This is the right rear part of a robot's skin, 450 mm across, from a seam 55 degrees from the front to the middle of the back, 1,000 a year. Heights are from the floor: a skirt below ends at 126 mm, dipping to 104 over the wheel, and a deck is flush with the top at 283; at the seam an upright's face at radius 219 has M3 threads at 165 and 221, the front shell's tabs cross at 149 and 205, and a 21 mm cover strip, up to 248.5 high, lies flush over the screws with 4 mm legs at 133 and 237. At the back, half of an 82 by 76 mm panel, 3 thick, sits centred at 175 with its inner face 212 mm from the centre, over a frame 2.5 mm deeper with M3 threads 36 mm out and 29 up and down and a 60 by 68 wiring opening.

Covering 125 degrees, the piece can leave a plain two-part mould sideways, which a full rear shell could not. The draw points 110 degrees from the front, and the angles of both recesses follow from it. The recess under the cover strip faces 55 degrees away from the draw, so its flanks slope at 57. The panel's pocket faces 70 degrees away, and its flanks slope at 72. Each keeps 2 degrees of draft. The four screw holes run 55 and 70 degrees off the draw, so they are drilled after moulding.

The ABS wall is 3 mm, with 2.4 mm under the strip and 2.5 mm under the panel, which fills the space to the upright and the frame. Half the wiring opening is cut from the rear edge.

At the seam, two tabs reach 4.5 mm past the line and take this shell's own screws. At other heights the edge steps back for the front shell's tabs and the strip's legs. The two seam screws end up under the strip, out of sight. The two at the back go in from outside through the panel, so their heads show on its face. The lower edge keeps a 0.4 mm gap to the skirt.

The model, in FreeCAD:

```python
"""Right shell, in its mould's axes: it draws toward -x, which on the robot lies 110 degrees from the front.

z is the height from the floor. It is built as the left shell, where an azimuth counts from -y toward +x, and then mirrored.
"""

import math
import FreeCAD as App
import Part
from FreeCAD import Vector

DISC_T = 2.5
CLEAR = {2.5: 2.9, 3: 3.4, 4: 4.5, 5: 5.5, 6: 6.6}  # ISO 273 clearance holes
R, WALL, SEAM_GAP = 225, 3, 0.4
SKIRT_TOP = 126
SKIRT_DIP = 104
SHELL_TOP = 283
STEP_AT, STEP_HALF = 69.5, 37  # the S-shaped steps before and behind the skirt's dip over a wheel: azimuth of the first, half length
SEAM = 55  # azimuth of the shell seams
REAR_TURN = 20  # the left shell's own +x, and so this one's -x, lies this many degrees behind the robot's side
STRIP_W = 21
STRIP_TOP = 248.5
CHANNEL_R, CHANNEL_HALF, CHANNEL_TAPER = 221.4, 6.3, 57  # floor of the recess under a strip
FRONT_SCREWS_Z, REAR_SCREWS_Z, TAB = (149, 205), (165, 221), 4.5  # interlocking tabs in that floor
LEGS_Z = (133, 237)
LEG_W = 4
PORT_Y = 212
PORT_Z = 175
PORT_W = 82
PORT_H = 76
POCKET_T, POCKET_SIDE, POCKET_TOP = 2.5, 72, 20  # floor thickness, slopes in degrees
PORT_WINDOW = (60, 68)
PORT_SCREWS = [(x, z) for x in (-36, 36) for z in (-29, 29)]
UPRIGHT_R = 219
POST_H = 29.5
TRAY_Z = SHELL_TOP + POST_H
RING_H = 22.5
RING_Z = TRAY_Z + DISC_T
PLATE_Z = RING_Z + RING_H
HEIGHT = PLATE_Z + DISC_T


def tan(degrees):
    return math.tan(math.radians(degrees))


def around(azimuth, r, across=0, z=0):
    """The point r out from the centre at that azimuth, across to its side, and z up."""
    s, c = math.sin(math.radians(azimuth)), math.cos(math.radians(azimuth))
    return Vector(r * s + across * c, across * s - r * c, z)


def outline(points):
    """A face inside straight lines."""
    return Part.Face(Part.makePolygon(points + [points[0]]))


def seam_channel(azimuth, behind):
    """The sloped recess under a seam strip, or, behind it, the body that its walls stand in."""
    floor = UPRIGHT_R if behind else CHANNEL_R
    half = CHANNEL_HALF + (CHANNEL_R - floor) * tan((90 - CHANNEL_TAPER) / 2)
    mouth, head = half + (R + 1 - floor) * tan(CHANNEL_TAPER), STRIP_TOP - STRIP_W / 2
    channel = outline([around(azimuth, r, u) for r, u in ((floor, -half), (floor, half), (R + 1, mouth), (R + 1, -mouth))]).extrude(Vector(0, 0, head))
    crown = outline([around(azimuth, r, u, head) for r, u in ((floor, 0), (floor, half), (R + 1, mouth), (R + 1, 0))])
    return channel.fuse(crown.revolve(Vector(0, 0, head), around(azimuth, 1), 180)).removeSplitter()


def seam_side(azimuth, way, own, other):
    """All that lies on one side of a seam: tabs reach across it at a shell's own screws, and give way at the other's."""
    gap = SEAM_GAP / 2
    bays = sorted([(z, -TAB, TAB) for z in own] + [(z, TAB + SEAM_GAP, TAB + SEAM_GAP / 2) for z in other] + [(z, LEG_W / 2 + 0.5, 2) for z in LEGS_Z])
    edge = [p for z, u, h in bays for p in ((gap, z - h - 2), (u, z - h), (u, z + h), (gap, z + h + 2))]
    points = [(gap, 0), *edge, (gap, HEIGHT), (2 * R, HEIGHT), (2 * R, 0)]
    return outline([around(azimuth, -2 * R, way * u, z) for u, z in points]).extrude(around(azimuth, 4 * R))


def step_line(azimuth, way, lift):
    """What lies above one step in the skirt's edge; with way 1 the edge falls as the azimuth grows."""
    high, low, far = SKIRT_TOP + lift, SKIRT_DIP + lift, 2 * R
    drop = (high - low) / 2
    bend = (STEP_HALF**2 + drop**2) / (2 * drop)  # radius of both arcs, which are level at their outer ends
    turn = math.atan2(drop, STEP_HALF)  # half the angle of each arc
    u, dz = STEP_HALF - bend * math.sin(turn), bend * (1 - math.cos(turn))

    def at(u, z):
        return around(azimuth, -far, way * u, z)

    crest = Part.Arc(at(-STEP_HALF, high), at(-u, high - dz), at(0, (high + low) / 2)).toShape()
    trough = Part.Arc(at(0, (high + low) / 2), at(u, low + dz), at(STEP_HALF, low)).toShape()
    rest = Part.makePolygon([at(STEP_HALF, low), at(far, low), at(far, HEIGHT), at(-far, HEIGHT), at(-far, high), at(-STEP_HALF, high)])
    return Part.Face(Part.Wire([crest, trough, *rest.Edges])).extrude(around(azimuth, 2 * far))


def wheel_dip(azimuth, lift):
    """What lies above the skirt's edge, which dips between two steps over the wheel at this azimuth."""
    return step_line(azimuth - 90 + STEP_AT, 1, lift).common(step_line(azimuth + 90 - STEP_AT, -1, lift))


def port_pocket(behind):
    """The flat-floored pocket for the port panel, or the body behind it."""
    sink = POCKET_T if behind else 0
    floor = (PORT_W + 2 + 2 * sink * tan((90 - POCKET_SIDE) / 2), PORT_H + 2 + 2 * sink * tan((90 - POCKET_TOP) / 2))
    sections = []
    for rise in (0, R + 1 - PORT_Y + sink):
        u, v = floor[0] / 2 + rise * tan(POCKET_SIDE), floor[1] / 2 + rise * tan(POCKET_TOP)
        corners = [(-u, -v), (u, -v), (u, v), (-u, v), (-u, -v)]
        sections.append(Part.makePolygon([around(180 - REAR_TURN, PORT_Y - sink + rise, x, PORT_Z + z) for x, z in corners]))
    return Part.makeLoft(sections, True, True)


def rear_drum(wall):
    """The solid that the left rear shell's outside (wall 0) or inside bounds."""
    drum = Part.makeCylinder(R - wall, HEIGHT)
    drum.rotate(Vector(0, 0, 0), Vector(0, 0, 1), 180)
    return drum.cut(seam_channel(SEAM - REAR_TURN, wall)).cut(port_pocket(wall))


def rear_sector():
    """From the side seam to the middle of the back, where the port's opening is let in."""
    gap, (w, h) = SEAM_GAP / 2, PORT_WINDOW
    edge = [(gap, 0), (gap, PORT_Z - h / 2 - 2), (w / 2, PORT_Z - h / 2), (w / 2, PORT_Z + h / 2), (gap, PORT_Z + h / 2 + 2), (gap, HEIGHT), (2 * R, HEIGHT), (2 * R, 0)]
    sector = outline([around(180 - REAR_TURN, -2 * R, -u, z) for u, z in edge]).extrude(around(180 - REAR_TURN, 4 * R))
    return sector.common(seam_side(SEAM - REAR_TURN, 1, REAR_SCREWS_Z, FRONT_SCREWS_Z))


# azimuth, distance from the centre, across, height
REAR_SHELL_HOLES = [(SEAM - REAR_TURN, CHANNEL_R, 0, z) for z in REAR_SCREWS_Z] + [
    (180 - REAR_TURN, PORT_Y, u, PORT_Z + z) for u, z in PORT_SCREWS if u < 0]


def make_left_shell(drilled=True):
    """The white rear shell comes in two halves, so that each leaves a two-part mould."""
    shell = rear_drum(0).cut(rear_drum(WALL))
    shell = shell.common(rear_sector())
    shell = shell.common(wheel_dip(90 - REAR_TURN, SEAM_GAP))
    shell = shell.common(Part.makeBox(4 * R, 4 * R, SHELL_TOP, Vector(-2 * R, -2 * R, 0)))
    if drilled:
        for azimuth, r, u, z in REAR_SHELL_HOLES:
            shell = shell.cut(Part.makeCylinder(CLEAR[3] / 2, WALL, around(azimuth, r, u, z), around(azimuth, -1)))
    return shell.removeSplitter()


drilled = True

result = make_left_shell(drilled).mirror(Vector(0, 0, 0), Vector(1, 0, 0))
Part.show(result)
```
